Two levers swing the bucket of a rover's digging arm, and one piece between them has to carry it. The levers are 20 mm wide and their inner faces stand 64 mm apart. Each is held by two M4 screws at 52.5 and 61.5 mm from the wrist's axis, on the lever's centreline, which reach 6 mm into this piece. The bucket's back lies on a face 73 mm from the axis, with four M4 screws 6 mm above and below the centreline and 26 mm either side of the middle, which reach 7.5 mm into this piece. The wrist's housing fills a radius of 31 mm about the axis; its back is square, 62 mm high with corners rounded 2 mm, and ends 34 mm behind the axis. There it meets the forearm's round flange, 58 mm across, which ends 42 mm behind the axis. The bucket swings from 30° above the forearm's line to 130° below it, with hard stops 3° beyond. The bucket's drive peaks at 12 N m. Sand surrounds it all; one is needed a year.

A solid bar is the simplest link between two levers and a bucket, so this is a milled block of 6061, 25 × 22 × 64 mm. Its ends set the levers' distance and its front face is the bucket's seat. It begins 48 mm from the axis, 17 mm clear of the round front of the wrist's housing; with the bucket folded down to its stop, it passes the housing's back corner by only 3 mm. It is 2 mm wider than the levers, so it supports their whole width at both screws.

Each end has two M4 threads 8 mm deep, and the front has four 9 mm deep. These cross inside the block: the end threads lie on the centreline and the front ones 6 mm off it, which leaves 2.4 mm of metal where the front ones' tap drill passes the end threads.

The two long edges towards the wrist are chamfered 4 mm. At the lower stop this clears the forearm's flange by 1.5 mm, where a sharp edge would touch it. The block is so short and thick that 12 N m hardly strains it.

CAD program (CadQuery, mm):

```python
"""Bucket block. The wrist's axis is z, x runs towards the bucket, and the brief's "above" is +y."""

import cadquery as cq

PITCH = {2.5: 0.45, 3: 0.5, 4: 0.7, 5: 0.8, 6: 1, 8: 1.25}
CORE = {2.5: 2.05, 3: 2.5, 4: 3.3, 5: 4.2, 6: 5, 8: 6.8}  # tap drills
LEVER_Z = 32
LEVER_W = 20
LEVER_SCREWS = (52.5, 61.5)
BUCKET_X = 73
BUCKET_BLOCK_X = 48
BUCKET_SCREWS = [(y, z) for y in (-6, 6) for z in (-26, 26)]


def tap(part, plane, spots, m, depth):
    """Blind threads, drilled three pitches deeper."""
    thread = cq.Workplane(plane).pushPoints(spots).circle(m / 2).extrude(-depth)
    core = cq.Workplane(plane).pushPoints(spots).circle(CORE[m] / 2).extrude(-(depth + 3 * PITCH[m]))
    return part.cut(thread).cut(core)


spacer = (
    cq.Workplane("XY", origin=(BUCKET_BLOCK_X, 0, 0))
    .box(BUCKET_X - BUCKET_BLOCK_X, LEVER_W + 2, 2 * LEVER_Z, centered=(False, True, True))
    .edges("|Z and <X")
    .chamfer(4)
)
for side in (-1, 1):
    end = cq.Plane(origin=(0, 0, side * LEVER_Z), xDir=(1, 0, 0), normal=(0, 0, side))
    spacer = tap(spacer, end, [(x, 0) for x in LEVER_SCREWS], 4, 8)
spacer = tap(spacer, cq.Plane.named("YZ", origin=(BUCKET_X, 0, 0)), BUCKET_SCREWS, 4, 9)

result = spacer
```
